Top cover of a small folding quadcopter's body. Datum: floor z = 0, x = 0 midway between the rotors, +x to the tail; mm.

- Meets the lower shell at z 40.4 (nose to x −15.9), 30.0 (x −14.9 to 7) and 18.1 (x 9.5 to tail).
- Arm hinges at (−30.5, ±20) and (27.5, ±20): hollow posts end at z 41.2 and 18.9. Screws of 1.7 mm come up through them to z 45.5 and 23.2. Springs, 6 outside and 4.4 inside, seat at the same heights, with up to 27 N each. Two more 1.7 mm screws come up at (−57.6, ±21.3) from z 36.1.
- Power button, 9.2 round, at (−13.6, 0), top at z 48.2; its flange, 11.4 round with its top at z 45.2, stays under the roof.
- A battery 24 wide slides in from the tail; its end cap, 28.6 wide and up to z 27.1, fills an opening there.
- Side sensors look out at x −3, z 32; a 13.4 x 4.3 window sits in the tail.
- Folded motor pods, 18.6 round, stand at (39.6, ±23.8), undersides at z 29.8, each with a boss 5 round in its middle down to z 28.2 and a stud at (34.0, ±23.9) that reaches down to z 27.4; their legs hang behind x 41.
- Knocks and drops; 200,000 a year.

The springs push up with as much as 4 x 27 = 108 N, so the hinge points have to carry load as well as close the body. At each one a boss reaches down inside the spring to the post. Four gussets round it end at the spring's seat height and take its push. The screw bites 4.3 mm into the boss, 2.5 times its diameter.

I mould the shell in ABS with a 1.0 mm skin, which is light and takes knocks. It opens downward. Only the two sensor ports and the tail window need slides in the mould.

The rear flanks are scooped in to about 12.8 mm from the centreline. The folded pods come in to 14.5 mm, which leaves 1.7 mm. The hinge lugs end at z 26.3, 1.1 mm under the pods' studs, and the scoops' floor at z 28.7 is 1.1 mm under the pods themselves and ends 5 mm inboard of their bosses.

Two guides at the tail stand 12.3 mm from the centreline, giving the battery 0.3 mm a side, and flare by 1.5 mm up to x 41.8, where the opening for the battery's cap cuts them off. The button's hole is 9.6 mm.

The part in CadQuery (millimetres):

```python
"""Upper shell."""

import math
import cadquery as cq

THIN = 1.0  # the shell's skin
DRAFT, RIB_DRAFT, BOSS_DRAFT = 1.0, 0.6, 0.8
SCREW_PILOT, SCREW_BOSS = 1.3, 4.0  # thread-forming screws, which lock themselves in their pilots
SCREW_LAND = 1.1  # plastic under a screw's head
NOSE_X, TAIL_X = -65.2, 44.8
NOSE_SEAM, WAIST_SEAM, TAIL_SEAM = 40.4, 30.0, 18.1
SEAM = [(-80, NOSE_SEAM), (-15.9, NOSE_SEAM), (-14.9, WAIST_SEAM), (7, WAIST_SEAM), (9.5, TAIL_SEAM), (60, TAIL_SEAM)]
ROOF = [(-68, 45.1), (-55, 46.4), (-40, 47.5), (-22, 48.2), (-10, 48.2), (10, 47.4), (28, 46.2), (46, 44.4)]
TAIL_TOP_X, LEDGE_Z = 41.2, 28.7
NOSE = [(-67, 25.4, 45.2, 22.6), (-54, 26.8, 46.5, 22.2), (-41, 27.3, 47.4, 21.6), (-27, 26.7, 48.1, 20.8), (-13, 25.1, 48.2, 19.6)]
SHOULDER = [(-80, 31), (-26.5, 31), (-14, 15.9)]
SPINE = [(-20, 19.0, 45.3), (47, 15.7, 42.8)]  # x, half width at the waist seam, foot of the chamfer
CHAMFER_SLOPE = 0.8
SCOOP = [(23.5, 18.4), (29.5, 13.3, 7), (48, 12.4), (48, 22), (23.5, 22)]  # takes the folded front pods
LUG = [(9.4, 15), (20.5, 25.8, 2.6), (33.8, 25.8, 2.6), (41.3, 15)]
LUG_TOP, LUG_CHAMFER = 26.3, 1.2
PORT_X, PORT_Z, PORT_D = -3.0, 32.0, 4.8
WINDOW_W, WINDOW_Z = 13.4, (33.1, 37.4)
BUTTON_X = -13.6
BUTTON_D = 9.2
BUTTON_FLANGE_Z, BUTTON_FLOAT = 45.2, 0.5  # its flange clears the roof by more than the stack under it scatters
NOSE_SCREW = (-57.6, 21.3, 35.0)  # x, y, seat of the head
HINGE_Y, FRONT_HINGE_X, REAR_HINGE_X = 20.0, -30.5, 27.5
FRONT_SWEEP, REAR_SWEEP = 27, 30
FRONT_ARM_Z, REAR_ARM_Z = 29.8, 7.5
ROOT_Z = (3.4, 9.9)
POST_PROUD = 1.5
SPRING_FITTED = 5.8
CASE_X = (-21.0, 43.1)
CASE_W = 24.0
CAP_W = 28.6
CAP_Z = (15.3, 27.1)
BAY_PLAY = 0.3
BAY_MOUTH_X = CASE_X[1] - 0.4
GUIDE_X = 30.0
GUIDE_Z = 21.5
GUIDE_FLARE = 2.0
CORNERS = [((FRONT_HINGE_X, -HINGE_Y), 90 - FRONT_SWEEP, FRONT_ARM_Z),  # hinge, heading, z
           ((FRONT_HINGE_X, HINGE_Y), FRONT_SWEEP - 90, FRONT_ARM_Z),
           ((REAR_HINGE_X, -HINGE_Y), 90 + REAR_SWEEP, REAR_ARM_Z),
           ((REAR_HINGE_X, HINGE_Y), -90 - REAR_SWEEP, REAR_ARM_Z)]
SIDES = (-1, 1)
PLAN = cq.Plane.XY()
SIDE_VIEW = cq.Plane.XZ()  # sketches in x and z
END_VIEW = cq.Plane.YZ()  # sketches in y and z


def slope(degrees):
    return math.tan(math.radians(degrees))


def polar(r, degrees, centre=(0, 0)):
    return centre[0] + r * math.cos(math.radians(degrees)), centre[1] + r * math.sin(math.radians(degrees))


def along(rows, x):
    """The second column of a table, read between its rows."""
    a, b = next(((a, b) for a, b in zip(rows, rows[1:]) if x <= b[0]), rows[-2:])
    return a[1] + (b[1] - a[1]) * (x - a[0]) / (b[0] - a[0])


def rect(x0, x1, y0, y1, r=0):
    return [(x0, y0, r), (x1, y0, r), (x1, y1, r), (x0, y1, r)]


def flip(corners, side):
    return [(c[0], side * c[1], *c[2:]) for c in corners]


def both(half):
    """A half outline and its mirror image across the first axis."""
    return half + [c for c in flip(half, -1)[::-1] if c[1]]


def across(half):
    """A half outline and its mirror image across the second axis."""
    return half + [(-c[0], *c[1:]) for c in half[::-1] if c[0]]


def pairs(*places):
    return [(p[0], side * p[1]) for p in places for side in SIDES]


def outline(corners, inset=0.0):
    """Face through corners (x, y, radius), moved inward by inset."""
    points = [cq.Vector(*c[:2]) for c in corners]
    radii = [c[2] if len(c) > 2 else 0 for c in corners]
    if sum(a.cross(b).z for a, b in zip(points, points[1:] + points[:1])) < 0:
        points, radii = points[::-1], radii[::-1]
    moved = []
    for before, point, after, r in zip(points[-1:] + points[:-1], points, points[1:] + points[:1], radii):
        a, b = (point - before).normalized(), (after - point).normalized()
        inward = cq.Vector(-a.y - b.y, a.x + b.x) * (1 / (1 + a.dot(b)))
        moved.append((point + inward * inset, r and max(r - math.copysign(1, a.cross(b).z) * inset, 0.2)))
    face = cq.Face.makeFromWires(cq.Wire.makePolygon([p for p, _ in moved], close=True))
    for point, r in moved:
        if r:
            nearest = min(face.Vertices(), key=lambda v: (v.Center() - point).Length)
            face = face.fillet2D(r, [nearest])
    return face


def stack(levels, on=PLAN):
    """Straight loft through levels (height, corners, inset)."""
    wires = [outline(corners, inset).outerWire().moved(on.location * cq.Location((0, 0, z))) for z, corners, inset in levels]
    return cq.Workplane(on).newObject([cq.Solid.makeLoft(wires, True)])


def pad(corners, root, tip, draft=DRAFT, inset=0.0, on=PLAN):
    """A pad, rib or pocket: full size at its root or mouth, leaning in toward its tip."""
    if draft:
        return stack([(root, corners, inset), (tip, corners, inset + abs(tip - root) * slope(draft))], on)
    face = outline(corners, inset).moved(on.location * cq.Location((0, 0, root)))
    return cq.Workplane(on).newObject([cq.Solid.extrudeLinear(face, on.zDir * (tip - root))])


def boss(places, d, root, tip, draft=BOSS_DRAFT, on=PLAN):
    """Round bosses: d at the root, leaning in toward the tip."""
    high = abs(tip - root)
    ends = (d / 2, d / 2 - high * slope(draft))[::1 if tip > root else -1]
    solid = cq.Solid.makeCone(*ends, high) if draft else cq.Solid.makeCylinder(d / 2, high)
    return cq.Workplane(on).newObject(
        [solid.moved(on.location * cq.Location((p[0], p[1], min(root, tip)))) for p in places])


def pilot(places, mouth, floor):
    """A cored hole in which the screw forms its own thread."""
    return boss(places, SCREW_PILOT + 0.05, mouth, floor)


def lead_in(places, d, mouth, way, size=0.3):
    """Chamfer at the mouth of a bore that runs on in direction way."""
    return boss(places, d + 2 * size + 0.2, mouth - 0.1 * way, mouth + (size + 0.05) * way, 45)


def profile(corners, reach=40.0, inset=0.0):
    """An outline in x and z, run across the piece."""
    return pad(corners, -reach, reach, 0, inset, SIDE_VIEW)


def nose_section(row, inset):
    x, half, top, top_half = row
    half -= inset
    seam = NOSE_SEAM - bool(inset)
    curve = [(half, seam), (half - 0.25, top - 1.2 - 0.8 * inset), (top_half - 1.6 - 0.3 * inset, top + 0.5 - inset)]
    other = [(-y, z) for y, z in curve]
    return (
        cq.Workplane("YZ", origin=(x, 0, 0))
        .bezier(curve)
        .lineTo(*other[-1])
        .bezier(other[::-1])
        .close()
        .val()
    )


def roof(inset):
    """Side view of the upper shell, run across it."""
    top = [(x, z - inset) for x, z in ROOF]
    return (
        cq.Workplane("XZ")
        .spline(top)
        .lineTo(top[-1][0], 10)
        .lineTo(top[0][0], 10)
        .close()
        .extrude(40, both=True)
    )


def tail_x(z):
    """The slanted tail face at height z."""
    return along([(LEDGE_Z, TAIL_X - 0.15), (along(ROOF, TAIL_TOP_X), TAIL_TOP_X)], z)


def lug(side, inset):
    """The hinge lug from the tail seam to its flat end."""
    corners = flip([(LUG[0][0], 10), *LUG, (LUG[-1][0], 10)], side)
    knee = LUG_TOP - (LUG_CHAMFER + 0.6 * inset)
    return stack([(TAIL_SEAM - bool(inset), corners, inset), (knee, corners, inset + 0.15), (LUG_TOP - inset, corners, 0.6 * inset + 0.15 + LUG_CHAMFER)])


def upper_form(inset=0.0):
    """The upper shell's skin; with an inset, the room inside it, open below and at the nose."""
    nose = cq.Workplane(obj=cq.Solid.makeLoft([nose_section(row, inset) for row in NOSE]))
    nose = nose.intersect(stack([(37, both(SHOULDER), inset), (45 - 0.5 * inset, both(SHOULDER), inset + 0.15), (50 - 0.5 * inset, both(SHOULDER), inset + 3.8)]))
    form = stack([(x, across([(half + 15 * slope(DRAFT), WAIST_SEAM - 15), (half - (foot - WAIST_SEAM) * slope(DRAFT), foot), (half - 7, foot + 6.7 * CHAMFER_SLOPE)]), inset)
                  for x, half, foot in SPINE], END_VIEW)
    if not inset:
        form = form.intersect(profile([*SEAM, (60, 60), (-80, 60)]))
    for side in SIDES:
        form = form.cut(pad(flip(SCOOP, side), LEDGE_Z - inset, 52, -DRAFT, -inset))
        form = form.union(lug(side, inset))
    form = form.union(nose).intersect(roof(inset))
    front = [(-75, 55), (-75, 9)] if inset else [(NOSE_X + 0.17, 55), (NOSE_X - 0.33, 9)]
    return form.intersect(profile([*front, (TAIL_X + 0.15, 9), (tail_x(LEDGE_Z), LEDGE_Z), (tail_x(55), 55)], inset=inset))  # rear edge upright


def post_end(arm_z):
    return arm_z + ROOT_Z[1] + POST_PROUD


def side_port(side):
    return boss([(PORT_X, PORT_Z)], PORT_D, -side * 15.5, -side * 45, 0, SIDE_VIEW)


def tail_opening():
    return pad(rect(-WINDOW_W / 2, WINDOW_W / 2, *WINDOW_Z, 0.3), 40, 60, 0, on=END_VIEW)


def battery_opening(root, tip):
    return pad(rect(TAIL_X - 3, TAIL_X + 3, -CAP_W / 2 - 0.3, CAP_W / 2 + 0.3), root, tip, RIB_DRAFT)


inside = cq.Workplane()
for hinge, heading, arm_z in CORNERS:
    top = 49 if arm_z == FRONT_ARM_Z else LUG_TOP
    # meets the lower shell's post inside the spring
    post = boss([hinge], SCREW_BOSS + 0.1, top, post_end(arm_z)).faces("<Z").edges().chamfer(0.3)
    inside = inside.union(post)
    for angle in range(0, 360, 90):  # gussets, on whose ends the spring seats
        gusset = [polar(r, heading + angle + turn, hinge) for r, turn in ((1.2, -28), (3.1, -10.5), (3.1, 10.5), (1.2, 28))]
        inside = inside.union(pad(gusset, top, arm_z + ROOT_Z[1] + SPRING_FITTED, RIB_DRAFT))
y = CASE_W / 2 + BAY_PLAY
for side in SIDES:  # the battery's side guides, flared at the mouth
    guide = [(GUIDE_X, y), (BAY_MOUTH_X - 3.5, y), (BAY_MOUTH_X, y + GUIDE_FLARE), (BAY_MOUTH_X, y + 4), (BAY_MOUTH_X - 1.5, y + 4), (BAY_MOUTH_X - 1.5, y + 2.4), (BAY_MOUTH_X - 3.8, y + 1.1), (GUIDE_X, y + 1.1)]
    inside = inside.union(pad(flip(guide, side), LEDGE_Z - THIN + 0.2, GUIDE_Z, RIB_DRAFT))
inside = inside.union(boss(pairs(NOSE_SCREW), SCREW_BOSS + 0.3, 48, NOSE_SCREW[2] + SCREW_LAND))
inside = inside.union(boss([(BUTTON_X, 0)], BUTTON_D + 2.5, 49, BUTTON_FLANGE_Z + BUTTON_FLOAT))
inside = inside.intersect(upper_form(THIN / 2).union(cq.Workplane(origin=(-40, 0, 35)).box(50, 48, 10)))

shell = upper_form().cut(upper_form(THIN)).union(inside)
for hinge, _, arm_z in CORNERS:
    shell = shell.cut(pilot([hinge], post_end(arm_z), post_end(arm_z) + 5.4))
shell = shell.cut(pilot(pairs(NOSE_SCREW), NOSE_SCREW[2] + SCREW_LAND, NOSE_SCREW[2] + 8))
shell = shell.cut(boss([(BUTTON_X, 0)], BUTTON_D + 0.4, 50, 44, 0))
shell = shell.cut(lead_in([(BUTTON_X, 0)], BUTTON_D + 0.4, BUTTON_FLANGE_Z + BUTTON_FLOAT, 1))
shell = shell.cut(battery_opening(TAIL_SEAM - 1, CAP_Z[1] + 0.25))
for side in SIDES:
    shell = shell.cut(side_port(side))
shell = shell.cut(tail_opening())

result = shell
```
